- Closes the underside of an electrical bay at each side of the vehicle's rear unit, and ties the bay's two long walls together at the foot.
- Datum: the unit's steering axis at floor level, x forward, y outward.
- The inner wall's face is at y 395, and its lower edge 60 mm above the floor. The outer wall's face is at y 590, and its lower edge at 45.
- A cross wall closes the bay at x 385.
- At the other end a caster turns about x −340, y 420; its wheels sweep a radius of 165.
- Electrical plates hang above, from x 10 to 370, with their lower edges at height 95.
- Load: nothing stands on it. Allow 500 N for a fitter's hand or a dropped tool.
- Dry hall; painted together with the frame.
- 60 a year.

A plain rectangle does this job: 545 × 195 mm, laser-cut from 8 mm S235, which welds directly to the two walls.

The width fills the gap between the walls. Lengthwise the plate runs from the cross wall at x 385 to x −160. That edge is 180 mm from the caster's axis, so the wheels pass with 15 mm to spare, and the floor still covers the full length of the electrical plates.

It lies with its underside at 60 mm, flush with the inner wall's lower edge, so nothing hangs lower than the walls. Its top is then at 68 mm, which leaves 27 mm under the electrical plates.

The 500 N load hardly stresses 8 mm plate over a span of 195 mm. It needs no folds, ribs or holes.

The part in CadQuery (millimetres):

```python
"""Pod floor. The steering axis is at x = -5500, and z = 0 is the plate's underside, 60 above the hall floor."""

import cadquery as cq

HALF_W = 600
WALL = 10
WEB_T = 15
FLOOR_T = 8
INNER_Y = HALF_W - WALL
WEB_Y = 380
BAY = 385
REAR_NOSE = -6020
REAR_AXIS = -5500
TUNNEL_END = REAR_AXIS + BAY + WEB_T
CASTER_SETBACK = 180
CASTER_ROOM = 175

REAR_KEEL = REAR_NOSE + CASTER_SETBACK + CASTER_ROOM
x0 = REAR_KEEL + 5
x1 = TUNNEL_END - WEB_T
y0 = WEB_Y + WEB_T
y1 = INNER_Y
t = FLOOR_T

plate = cq.Workplane("XY", origin=(x0, y0, 0)).box(x1 - x0, y1 - y0, t, centered=False)

result = plate
```
